Design the front wall of a round robot vacuum that feels furniture by moving back 4 mm. Datum: robot's centre on the floor, y rearward, z up.

- Below, a strip closes it at z 21.5. The strip's screw holes lie at radius 156, at 10, 31, 57 and 86 degrees to each side of straight ahead.
- On top, a ring of radius 159.9 is welded on at z 77.2, with a spigot of radius 158.25, 1.4 deep.
- A sensor window, 77 x 33 mm with 6 mm corners, sits in front from z 33 to 66.
- A wall sensor looks out to the right: two 4 mm beams, 8 mm apart, about y -63, z 58.5.
- Two light barriers at x ±68, z 31 to 37, have slots 8 mm wide that open forward at y -132. They must be broken when the wall moves.
- The rear housing begins at y 26.4.

The robot, 2.8 kg, hits at 0.3 m/s. 100,000 a year.

The hit carries ½ x 2.8 x 0.3² = 0.13 J, many times a day. ABS takes that in a plain curved wall, and hides scratches in its colour.

The wall spans the front half and ends at y 21, so it can move back 4 mm without touching the rear housing. It is 3 mm thick at its lower edge, where shoes and chair legs strike, and 1.55 mm at the top. That taper is also the draft, since the mould parts at the lower edge. Only the two windows need slides.

Eight bosses, 7.5 mm tall, stand inside the lower edge for the strip's screws. Two thin flags point rearward and end 0.6 mm short of the barriers' slots; a full push drives them 3.4 mm in. Slanting hits don't jam them in the 8 mm slots.

The side window narrows inward by its draft, to 18.4 mm at the wall's inner face. The beams span 12 and the wall moves 4, which leaves 1.2 mm at each end.

CAD program (CadQuery, mm):

```python
"""Bumper."""

import math
import cadquery as cq

DRAFT = 0.6
SMALL = 2.2  # thread-forming screws for plastics
PILOT = {SMALL: 1.8}
BUMPER_Z, BUMPER_R, BUMPER_IN, BUMPER_END = (21.5, 77.2), (160.8, 159.9), (157.8, 158.35), 21
BUMPER_TRAVEL = 4
TOP_Z = 79.3
STRIP_Z = 19
STRIP_SCREWS = [(156, -90 + side * angle) for angle in (10, 31, 57, 86) for side in (1, -1)]
WINDOW_HALF = 38.5
WINDOW_Z = (33, 66)
BARRIER = (68, -120)
BARRIER_Z = 31
WALL_SENSOR, WALL_SENSOR_Z = (-121, -63), 55  # looks out through the bumper's right side


def polar(r, angle):
    return r * math.cos(math.radians(angle)), r * math.sin(math.radians(angle))


def rounded(width, height, r):
    return cq.Sketch().rect(width, height).vertices().fillet(r)


def bumper_ends():
    """All that lies ahead of the bumper's two ends, which lean forward."""
    return (
        cq.Workplane("XY", origin=(0, 0, STRIP_Z - 1))
        .moveTo(0, (BUMPER_END - 200) / 2)
        .rect(400, BUMPER_END + 200)
        .extrude(TOP_Z - STRIP_Z + 2, taper=1.5)
    )


def window_cut(more=0.45):
    height = WINDOW_Z[1] - WINDOW_Z[0] + 2 * more
    return (
        cq.Workplane("ZX", origin=(0, -180, sum(WINDOW_Z) / 2))
        .placeSketch(rounded(height, 2 * (WINDOW_HALF + more), 6 + more))
        .extrude(30, taper=1)
    )


def wall_window():
    y = WALL_SENSOR[1] - BUMPER_TRAVEL / 2
    return (
        cq.Workplane("YZ", origin=(-170, y, WALL_SENSOR_Z + 3.5))
        .placeSketch(rounded(19, 9, 3))
        .extrude(35, taper=DRAFT)
    )


def on_window_front(edge):
    return all(v.Y < -150 and math.hypot(v.X, v.Y) > BUMPER_R[1] for v in edge.Vertices())


bumper = (
    cq.Workplane("XZ")
    .polyline([(BUMPER_IN[0], BUMPER_Z[0]), (BUMPER_R[0], BUMPER_Z[0]), (BUMPER_R[1], BUMPER_Z[1]), (BUMPER_IN[1], BUMPER_Z[1])])
    .close()
    .revolve(360, (0, 0, 0), (0, 1, 0))
    .intersect(bumper_ends())
    .cut(window_cut())
    .edges()
    .filter(on_window_front)
    .chamfer(0.6)
    .cut(wall_window())
)

boss = (
    cq.Sketch()
    .polygon([(-2.5, -2.5), (2.6, -2.5), (2.6, 2.5), (-2.5, 2.5), (-2.5, -2.5)])
    .vertices("<X")
    .fillet(2.3)
)
for r, angle in STRIP_SCREWS:
    post = cq.Workplane("XY", origin=(r, 0, BUMPER_Z[0])).placeSketch(boss).extrude(7.5, taper=DRAFT)
    bumper = bumper.union(post.rotate((0, 0, 0), (0, 0, 1), angle))

base = cq.Workplane("XY", origin=(0, 0, BUMPER_Z[0]))
pilots = (
    base.pushPoints([polar(*at) for at in STRIP_SCREWS])
    .circle((PILOT[SMALL] + 0.05) / 2)
    .extrude(7.5, taper=DRAFT)
)
bumper = bumper.cut(pilots)

# flags for the light barriers
flag_y = (-143.5, BARRIER[1] - 12.5)
flags = (
    cq.Workplane("XY", origin=(0, 0, BUMPER_Z[0]))
    .pushPoints([(x, sum(flag_y) / 2) for x in (BARRIER[0], -BARRIER[0])])
    .rect(1.7, flag_y[1] - flag_y[0])
    .extrude(BARRIER_Z + 8 - BUMPER_Z[0], taper=DRAFT)
)
bumper = bumper.union(flags)

result = bumper
```
